This part joins each end of a pneumatic angle seat valve to hygienic pipework, and the 1.25 kg valve hangs by the pair. Take the finished clamp face as datum.

- Line side: 50.5 mm clamp standard, with a flange edge 2.85 mm thick, a back at 20° and a gasket groove of 1.6 mm radius on a 43.5 mm circle.
- Valve side: the body, cast in 316 stainless, begins 11.15 mm behind the face. Its end is flat, 32.5 mm across, round a 19 mm port, with a recess 26 mm wide and 0.5 mm deep.

The two clamp faces must end up 114.3 ± 0.5 mm apart. Water, water-alcohol mixes and steam pass through at -10 to 180 °C, and the shell is rated PN16. The joint to the body is never opened and must leave no gap inside. We need 12,000 a year, two per valve.

A casting pore in the gasket groove would leak, so I turn this part from 316 bar and laser weld it right through to the body, which is the same alloy.

A register 25.9 mm across centres it in the 26 mm recess. It is only 0.5 mm high, so it melts into the seam and leaves no crevice. The collar matches the body's 32.5 mm, and both its edge and the body's are chamfered by 0.3 mm.

Welding shrinks the joint and leaves a bead in the bore. The 19 mm bore, the clamp face and the groove are therefore finished afterwards, which is also what holds the 114.3 ± 0.5 mm.

At PN16 the pressure inside the gasket circle pulls with 1.6 × 1,486 = 2,380 N. Over the 516 mm² of the chamfered weld face that is 4.6 MPa, so strength doesn't decide the wall here.

The model, in CadQuery:

```python
"""Ferrule."""

from math import radians, tan
import cadquery as cq

FERRULE_L = 11.15
FLANGE_D, FLANGE_EDGE, FLANGE_BACK = 50.5, 2.85, 20
GASKET_CIRCLE, GASKET_GROOVE_R = 43.5, 1.6
BORE_D, COLLAR_D, WELD_BEVEL = 19, 32.5, 0.3
REGISTER_D, REGISTER_H = 26, 0.5  # centres each ferrule on the body, and is low enough to melt in the seam

COLLAR_Z = -FLANGE_EDGE - (FLANGE_D - COLLAR_D) / 2 * tan(radians(FLANGE_BACK))

# Half section from corners (radius, height)
ferrule = (
    cq.Workplane("XZ")
    .polyline([
        (BORE_D / 2, 0),
        (FLANGE_D / 2, 0),
        (FLANGE_D / 2, -FLANGE_EDGE),
        (COLLAR_D / 2, COLLAR_Z),
        (COLLAR_D / 2, WELD_BEVEL - FERRULE_L),
        (COLLAR_D / 2 - WELD_BEVEL, -FERRULE_L),
        ((REGISTER_D - 0.1) / 2, -FERRULE_L),
        ((REGISTER_D - 0.1) / 2, -FERRULE_L - REGISTER_H),
        (BORE_D / 2, -FERRULE_L - REGISTER_H),
    ])
    .close()
    .revolve(360, (0, 0, 0), (0, 1, 0))
)

# Round the flange's back edge and the root of the collar
ferrule = ferrule.edges(cq.selectors.NearestToPointSelector((0, 0, -FLANGE_EDGE))).fillet(0.5)
ferrule = ferrule.edges(cq.selectors.NearestToPointSelector((0, 0, COLLAR_Z))).fillet(0.8)

gasket_groove = (
    cq.Workplane("XZ")
    .moveTo(GASKET_CIRCLE / 2, 0)
    .circle(GASKET_GROOVE_R)
    .revolve(360, (0, 0, 0), (0, 1, 0))
)

result = ferrule.cut(gasket_groove)
```
